A 1.6 mm cable leaves a rover's arm through a hollow hub and enters a cabin that tilts through 290° on that hub. Behind the hub it lies in a flat spiral of about three turns, so that it bends and doesn't twist. This part turns with the hub and holds the spiral's inner end.

Heights are from the hub's end face, into the cabin.

- Hub: bore 6 mm, end face 8 mm across.
- An angle sensor surrounds the hub and ends 0.6 mm below the hub's end face. Its outer ring, bore 13 mm, is fixed to the cabin, and its lead rises from that ring, no nearer than 8 mm to the axis.
- A fixed cup surrounds the spiral: inside diameter 36, floor at 5.9 mm with a 15.4 mm hole, rim at 9.1 mm. Other parts begin 1 mm past the rim.
- The spiral's first turn has a centre-line radius of 6.6 mm.
- Flexing cable must never bend tighter than 5.6 mm radius, and turns must not climb over each other.
- The cable's pull is slight, about 5 N mm.
- It must be possible to push the part out again from the arm's side.
- Two a year.

The cable has to climb out of a bore and swing into a flat spiral within a few millimetres. That calls for a curved slot through a stepped body, awkward to mill but simple to print, so the part is sintered in PA12 and tumbled smooth for the cable.

A 5.9 mm spigot, 9 mm long, is bonded in the hub's bore with silicone, which holds the small torque and still lets go when pushed. A 14 mm collar passes through the cup's floor with 0.7 mm all round. The slot, 1.8 mm wide, runs from the bore out to the 6.6 mm radius. The cable is potted in it, so the tight part of the bend never flexes.

Above the collar a 9.6 mm core stops the turns from closing further: 4.8 plus half a cable is 5.6 mm.

A 1 mm cheek, 34.6 mm across, closes the cup level with its rim. It leaves 2.2 mm above the floor, too little for two cables to cross.

CAD program (CadQuery, mm):

```python
"""Cabin arbor. The hub's end face lies at z = -10, and z points into the cabin."""

import math
import cadquery as cq

NECK_END = -14.6
WIRE_BORE = 6
SENSOR_T = 4
FLANGE_D = 38
WRAP_R, WRAP_Z, WRAP_GAP, WRAP_WALL = 6.6, -3, 2.2, 1  # the first turn's centre line; the room between floor and cheek
WRAP_FLOOR, WRAP_ROOF, WRAP_ROOM = WRAP_Z - WRAP_GAP / 2, WRAP_Z + WRAP_GAP / 2, FLANGE_D - 2 * WRAP_WALL
BOND, PRINT_LEAD, PRINT_TIP = 0.1, 0.5, 0.4  # play of a glued seat, its lead-in, and the radius of a thin tip
ARBOR_CORE, ARBOR_COLLAR, ARBOR_SPIGOT_L, ARBOR_CLEAR, ARBOR_SLOT, ARBOR_SLOT_R, ARBOR_RUN_OUT = 9.6, 14, 9, 0.7, 1.8, 3.8, 35


STUB_TOP = NECK_END + SENSOR_T + 0.6
ARBOR_SLOT_AT = (WRAP_R - ARBOR_SLOT_R, 0)


def polar(r, angle):
    """The point at a radius and an angle in degrees about z."""
    return r * math.cos(math.radians(angle)), r * math.sin(math.radians(angle))


def arbor_section(d):
    """A disc with the slot that leads the harness out of the hub's bore into the wrap's first turn."""
    x, w = ARBOR_SLOT_AT[0], ARBOR_SLOT / 2
    outer, inner = ARBOR_SLOT_R + w, ARBOR_SLOT_R - w
    end_x, end_y = polar(WRAP_R, ARBOR_RUN_OUT)
    tip_x, tip_y = polar(w, ARBOR_RUN_OUT + 90)
    slot = (
        cq.Workplane("XY")
        .moveTo(x - outer, 0)
        .threePointArc((x, -outer), (x + outer, 0))
        .threePointArc(polar(WRAP_R + w, ARBOR_RUN_OUT / 2), polar(WRAP_R + w, ARBOR_RUN_OUT))
        .threePointArc((end_x + tip_x, end_y + tip_y), polar(WRAP_R - w, ARBOR_RUN_OUT))
        .threePointArc(polar(WRAP_R - w, ARBOR_RUN_OUT / 2), (x + inner, 0))
        .threePointArc((x, -inner), (x - inner, 0))
        .threePointArc((x - ARBOR_SLOT_R, w), (x - outer, 0))
        .close()
        .val()
    )
    return (
        cq.Sketch()
        .circle(d / 2)
        .face(slot, mode="s")
        .vertices()
        .filter(lambda v: v.Center().y < -PRINT_TIP and abs(math.hypot(v.Center().x, v.Center().y) - d / 2) < 0.01)
        .fillet(PRINT_TIP)
        .reset()
    )


def arbor(top):
    """Spigot, collar and core. The harness is potted in the slot, so that it turns with the hub, and the core keeps its turns at 3.5 diameters' radius or more."""
    # Potting and spigot take neutral-cure silicone, so that the arbor can be pushed out from the arm's side.
    r, end = (WIRE_BORE - BOND) / 2, STUB_TOP - ARBOR_SPIGOT_L
    spigot = cq.Workplane("XY", origin=(0, 0, end)).placeSketch(arbor_section(2 * r)).extrude(STUB_TOP - end)
    collar = cq.Workplane("XY", origin=(0, 0, STUB_TOP)).placeSketch(arbor_section(ARBOR_COLLAR)).extrude(WRAP_FLOOR - STUB_TOP)
    core = cq.Workplane("XY", origin=(0, 0, WRAP_FLOOR)).circle(ARBOR_CORE / 2).extrude(top - WRAP_FLOOR)
    lead = (
        cq.Workplane("XZ")
        .polyline([(r - PRINT_LEAD, end), (r + PRINT_LEAD, end), (r + PRINT_LEAD, end + 2 * PRINT_LEAD)])
        .close()
        .revolve(360, (0, 0), (0, 1))
    )
    return spigot.cut(lead).union(collar).union(core)


cheek = (
    cq.Workplane("XY", origin=(0, 0, WRAP_ROOF))
    .circle(WRAP_ROOM / 2 - ARBOR_CLEAR)
    .extrude(WRAP_WALL)
)

result = arbor(WRAP_ROOF).union(cheek)
```
